Two mast uprights need joining at their tops, and the lift needs an upper stop. One piece should do both.

Datum: the middle between the uprights, x rearward, y sideways, z from their top faces. The uprights are channels 120.7 mm deep (x ±60.3) with their backs at y ±352 and 54 mm flanges pointing inward; the walls are 15.9 mm. Each flange end has an M8 thread at x ±52.4, y ±308.

At full lift these pass or reach the top:
- guide rollers of 88.4 diameter, centred on x 0, y 298 to 334 each side, rising to z 29;
- their brackets, y 270 to 289, from the front back to x 40. A shoulder on each, out to x 53, must land on your piece at z 0;
- the chain crosshead, back to x 51 and out to y ±184, rising far above.

The carriage stays in front of x -76. At relief pressure it presses upward with 17.7 kN in all. Yearly need: 300.

Everything that rises passes through the middle or the front, so the tie has to go round the back. It is a flat bow, laser-cut from 19.05 mm S235 plate, with its cross bar between x 95 and 155. The crosshead passes 44 mm in front of it.

Over each channel the plate has a notch 90.9 mm wide, 1 mm wider each side than the roller's track, so the roller can rise past the upright's end. That saves mast height. The notch stays open toward the middle for the bracket.

The bracket's shoulder lands on the notch's rear edge, on a strip 7.5 x 19 mm: 8,850 / 143 = 62 MPa. The rear screws stand close to that strip, which keeps the prying short. They are still the piece's tightest point.

The four holes are 9 mm for M8. They are drilled after the laser has cut the outline: they measure less than half the plate's thickness, and only 2.4 mm of wall stands between each and the notch, which the laser would burn away. The rear corners have 40 mm radii, the front ones 5. The front edge stays at x -66, clear of the carriage.

The model, in CadQuery:

```python
"""Top tie. Bowed to the rear, so that the crosshead rises past it. The upper rollers rise into its notches, and it stops the carriage by the brackets' shoulders."""

import cadquery as cq

IN = 25.4
SIDES = (-1, 1)
T19 = 19.05
CLEAR = {4: 4.5, 5: 5.5, 6: 6.6, 8: 9, 10: 11, 12: 13.5, 16: 17.5}
MAST_DEPTH, MAST_WIDTH, MAST_WALL = 4.75 * IN, 2.125 * IN, 0.625 * IN
TRACK_GAP = MAST_DEPTH - 2 * MAST_WALL  # 0.5 over the standard 88.4 combined roller
MAST_X = MAST_DEPTH / 2
MAST_Y = 352
TIE_HOLES = [(s * (MAST_X - MAST_WALL / 2), 44) for s in SIDES]  # near the flanges' tips, next to where the carriage meets the tie
BRACKET_Y = 270

outer, inner, front, track = MAST_Y + 12, BRACKET_Y - 2, -MAST_X - 6, TRACK_GAP / 2 + 1
web, tip = MAST_Y - MAST_WALL + 1, MAST_Y - MAST_WIDTH
half = [(95, inner - 45), (track, inner), (track, web), (-track, web), (-track, tip), (front, tip), (front, outer), (95, outer), (155, inner)]

tie = (
    cq.Workplane("XY")
    .polyline(half + [(x, -y) for x, y in reversed(half)])
    .close()
    .extrude(T19)
)
tie = tie.edges("|Z").filter(lambda e: e.Center().x > MAST_X).fillet(40)
tie = tie.edges("|Z").filter(lambda e: e.Center().x < MAST_X).fillet(5)
tie = (
    tie.faces(">Z")
    .workplane(origin=(0, 0, 0))
    .pushPoints([(x, s * (MAST_Y - y)) for s in SIDES for x, y in TIE_HOLES])
    .hole(CLEAR[8])
)

result = tie
```
